Needed: 120 drive worms a year for a turntable that must not turn back when its motor is off. Positions along the shaft are from the wheel's middle, positive toward the motor.

- Wheel: bronze, 180 teeth, module 1.75, 20° flanks, right hand, ratio 180:1, 14 mm wide; axes 173 mm apart
- Floating bearing: 15 mm bore, −61 to −50, kept by a DIN 471 ring outside it
- Thrust bearings: 17 mm bore, 56 to 80; then a spacer to 91 and an M17x1 lock nut, 9 mm wide
- Coupling hub: 14 mm bore, 127 to 144, with a 5 x 5 x 12 mm key
- The worm goes in through a 36.5 mm bore
- Peak torque 5.5 N m, thrust 2,170 N if the table jams, 600 rpm, greased
- A low price matters more than a large reserve against wear

With 180 teeth the wheel measures 315 mm at its pitch circle, and the 173 mm centres leave 31 mm for the worm. One start then climbs at atan(1.75/31) = 3.2°, so friction above 0.053 holds the table.

Hardening after cutting would distort the thread and call for costly grinding. I use 42CrMo4 bar already tempered to 30 HRC. The flanks are finish-cut on the same centres on which the journals are later ground, then polished.

The thread is 50 mm long; the usual rule, 2 x 1.75 x √181, asks for 47. It is 34.5 mm across and passes the bore with 1 mm to spare all round. Between thread and bearings the shaft is 24 mm thick, which gives both bearings a shoulder. Reliefs beside the shoulders let the grinding wheel run out.

The weakest place in torsion is the 14 mm end. Taking only the 11 mm left under the keyway, 5.5 N m gives 21 MPa.

The corners of the keyway's floor have a radius of 0.2 mm, as DIN 6885 allows 0.25 at most for this key. With the 0.5 mm of the reliefs, the key could stand up to 0.25 mm off the floor.

CAD program (build123d, mm):

```python
"""Worm. A tooth stands at the top at x = 0."""

import math
from build123d import *

X = Vector(1, 0, 0)
Z = Vector(0, 0, 1)
MODULE = 1.75
PRESSURE_ANGLE = 20
WORM_PITCH_D, WORM_LENGTH = 31, 50  # one start, right hand
LEAD = math.pi * MODULE
WORM_TIP_D, WORM_ROOT_D = WORM_PITCH_D + 2 * MODULE, WORM_PITCH_D - 2.5 * MODULE
PILOT_PLAY = 0.02  # off the diameter of the 14 mm end, for the coupling hub
FLOAT_BORE = 15
FLOAT_B = 11
FLOAT_X = -61
FLOAT_JOURNAL = FLOAT_BORE + 0.01  # m5
THRUST_BORE = 17
THRUST_X = 56
CLIP_GROOVE_D = 14.3
CLIP_GROOVE_W = 1.1
NECK_D, THREAD_FROM, THREAD_TO, STUB_D, WORM_FAR, WORM_NEAR = 24, 90.5, 102, 14, -64, 144
KEY_B, KEY_L, KEY_DEPTH, KEY_X = 5, 12, 3, 135  # DIN 6885
KEY_ROOT_R = 0.2  # corners of the keyway's floor, 0.25 at most, so that the key seats


def section(rows, axis=Axis.Y):
    """Half the section of a round piece from rows of (diameter, place on the axis, chamfer)."""
    with BuildSketch() as half:
        Polygon(*[(d / 2, s) if axis == Axis.Y else (s, d / 2) for d, s in chamfered(rows)], align=None)
    return half.sketch


def chamfered(rows):
    """The rows with each chamfered corner made into two."""
    out = []
    for before, row, after in zip(rows[-1:] + rows[:-1], rows, rows[1:] + rows[:1]):
        if len(row) == 2:
            out.append(row)
            continue
        for other in (before, after):
            part = row[2] / math.hypot((other[0] - row[0]) / 2, other[1] - row[1])
            out.append((row[0] + (other[0] - row[0]) * part, row[1] + (other[1] - row[1]) * part))
    return out


FLOAT_SHOULDER = FLOAT_X + FLOAT_B
UNDERCUT, UNDERCUT_FLOOR, UNDERCUT_W, ROOT_R = 0.6, 1, 2.5, 0.5  # grinding reliefs: depth on the diameter, floor, width and corner
WORM_FLANK = (WORM_TIP_D - NECK_D) / 2 * math.tan(math.radians(30))
THREAD_RELIEF_D, THREAD_RELIEF_W = 15.4, 2.5
WORM_ROWS = [(0, WORM_FAR), (FLOAT_JOURNAL, WORM_FAR, 0.5), (FLOAT_JOURNAL, FLOAT_X - CLIP_GROOVE_W), (CLIP_GROOVE_D, FLOAT_X - CLIP_GROOVE_W), (CLIP_GROOVE_D, FLOAT_X), (FLOAT_JOURNAL, FLOAT_X),
             (FLOAT_JOURNAL, FLOAT_SHOULDER - UNDERCUT_W), (FLOAT_BORE - UNDERCUT, FLOAT_SHOULDER - UNDERCUT_FLOOR), (FLOAT_BORE - UNDERCUT, FLOAT_SHOULDER), (NECK_D, FLOAT_SHOULDER, 2),
             (NECK_D, -WORM_LENGTH / 2 - WORM_FLANK), (WORM_TIP_D, -WORM_LENGTH / 2), (WORM_TIP_D, WORM_LENGTH / 2), (NECK_D, WORM_LENGTH / 2 + WORM_FLANK),
             (NECK_D, THRUST_X, 1), (THRUST_BORE - UNDERCUT, THRUST_X), (THRUST_BORE - UNDERCUT, THRUST_X + UNDERCUT_FLOOR), (THRUST_BORE, THRUST_X + UNDERCUT_W),
             (THRUST_BORE, THREAD_FROM - THREAD_RELIEF_W), (THREAD_RELIEF_D, THREAD_FROM - THREAD_RELIEF_W), (THREAD_RELIEF_D, THREAD_FROM), (THRUST_BORE, THREAD_FROM),
             (THRUST_BORE, THREAD_TO, 0.8), (STUB_D - PILOT_PLAY, THREAD_TO), (STUB_D - PILOT_PLAY, WORM_NEAR, 0.5), (0, WORM_NEAR)]
GROOVE_TIP = LEAD / 2 - 2.5 * MODULE * math.tan(math.radians(PRESSURE_ANGLE))  # the thread groove's width at its root

turns = math.ceil((WORM_LENGTH / 2 + WORM_FLANK) / LEAD) + 1
depth = (WORM_TIP_D - WORM_ROOT_D) / 2 + 0.5
wide = GROOVE_TIP / 2 + depth * math.tan(math.radians(PRESSURE_ANGLE))
with BuildPart() as groove:
    with BuildLine() as path:
        Helix(LEAD, LEAD, WORM_ROOT_D / 2)
    with BuildSketch(Plane.XZ):
        Polygon((WORM_ROOT_D / 2, -GROOVE_TIP / 2), (WORM_ROOT_D / 2 + depth, -wide), (WORM_ROOT_D / 2 + depth, wide), (WORM_ROOT_D / 2, GROOVE_TIP / 2), align=None)
    sweep(path=path.line, is_frenet=True)
with BuildPart() as keyway:
    with BuildSketch(Plane.XY.offset(STUB_D / 2 - KEY_DEPTH)):
        with Locations((KEY_X, 0)):
            SlotOverall(KEY_L, KEY_B)
    extrude(amount=KEY_B)
    fillet(keyway.faces().sort_by(Axis.Z)[0].edges(), KEY_ROOT_R)
with BuildPart() as worm:
    with BuildSketch() as half:
        add(section(WORM_ROWS, Axis.X))
        for x, d in ((FLOAT_SHOULDER, FLOAT_BORE), (THRUST_X, THRUST_BORE)):
            fillet(half.vertices().sort_by_distance((x, (d - UNDERCUT) / 2, 0))[0], ROOT_R)
    revolve(axis=Axis.X)
    add(keyway.part, mode=Mode.SUBTRACT)
    for k in range(-turns, turns):
        with Locations(Plane((k * LEAD, 0, 0), x_dir=-Z, z_dir=X)):
            add(groove.part, mode=Mode.SUBTRACT, clean=False)

result = worm.part
```
